To find an axis's zero, a fitter screws a probe onto a small cartridge on the robot. The probe pushes a pin into a V notch in the next link, and the deepest point is zero. Please design the pin; 2,000 a year, five to a robot.

Measure from the cartridge's shoulder. Its guide bore is 4.1 mm in diameter and runs from 12 mm below the shoulder to 1 mm above. There it opens to 8 mm, up to the rim at 16 mm. A return spring, 5.5 mm inside and 6.5 outside, stands on that ledge and is 10 mm long when fitted. The notched face lies 20 mm below the shoulder. Its V is 90° and 2.3 mm deep.

At rest the pin stays 2 mm clear of the face. Its stroke is 4 mm. It must come back by itself and can't be allowed to fall out. Dust and damp.

The point has to find the same place in the notch for years, so it must not wear. The pin is turned from C45, hardened to 50 HRC and blackened.

It is 4 mm thick for the 4.1 mm bore and 32 mm long. At rest it reaches from 18 mm below the shoulder, 2 mm short of the notched face, to 14 mm above, where it sits protected 2 mm inside the rim.

The point is a 3 mm cone of about 60° with a 0.6 mm flat. Being steeper than the 90° notch, it touches only with the edge of the flat. At the full 4 mm stroke it is 2 mm deep in the V, which is just 0.6 mm wide there.

Two grooves, 3.2 mm in diameter, take E-clips. The upper clip holds the spring's top at 11 mm. The lower one rests on the cartridge's end, sets the rest position and keeps the pin from leaving.

CAD program (CadQuery, mm):

```python
"""Gauge pin."""

import cadquery as cq

GAUGE_OVER = 20
GAUGE_GAP = 2
GAUGE_TIP = 0.6
CARTRIDGE_START, CARTRIDGE_SHOULDER = -12, 1
GAUGE_PIN_D, GAUGE_POINT, GAUGE_SPRING_WIDTH = 4, 3, 10
E_CLIP_BORE, E_CLIP_WIDTH = 3.2, 0.6
GAUGE_PIN_START, GAUGE_PIN_END, GAUGE_PIN_CHAMFER = GAUGE_GAP - GAUGE_OVER, 14, 0.3
GAUGE_CLIPS = (CARTRIDGE_START - E_CLIP_WIDTH, CARTRIDGE_SHOULDER + GAUGE_SPRING_WIDTH)

pin = (
    cq.Workplane("XZ")
    .polyline([
        (0, GAUGE_PIN_START),
        (GAUGE_TIP / 2, GAUGE_PIN_START),
        (GAUGE_PIN_D / 2, GAUGE_PIN_START + GAUGE_POINT),
        (GAUGE_PIN_D / 2, GAUGE_PIN_END - GAUGE_PIN_CHAMFER),
        (GAUGE_PIN_D / 2 - GAUGE_PIN_CHAMFER, GAUGE_PIN_END),
        (0, GAUGE_PIN_END),
    ])
    .close()
    .revolve(360, (0, 0), (0, 1))
)

for z in GAUGE_CLIPS:
    groove = (
        cq.Workplane("XY", origin=(0, 0, z))
        .circle((GAUGE_PIN_D + 1) / 2)
        .circle(E_CLIP_BORE / 2)
        .extrude(E_CLIP_WIDTH + 0.1)
    )
    pin = pin.cut(groove)

result = pin
```
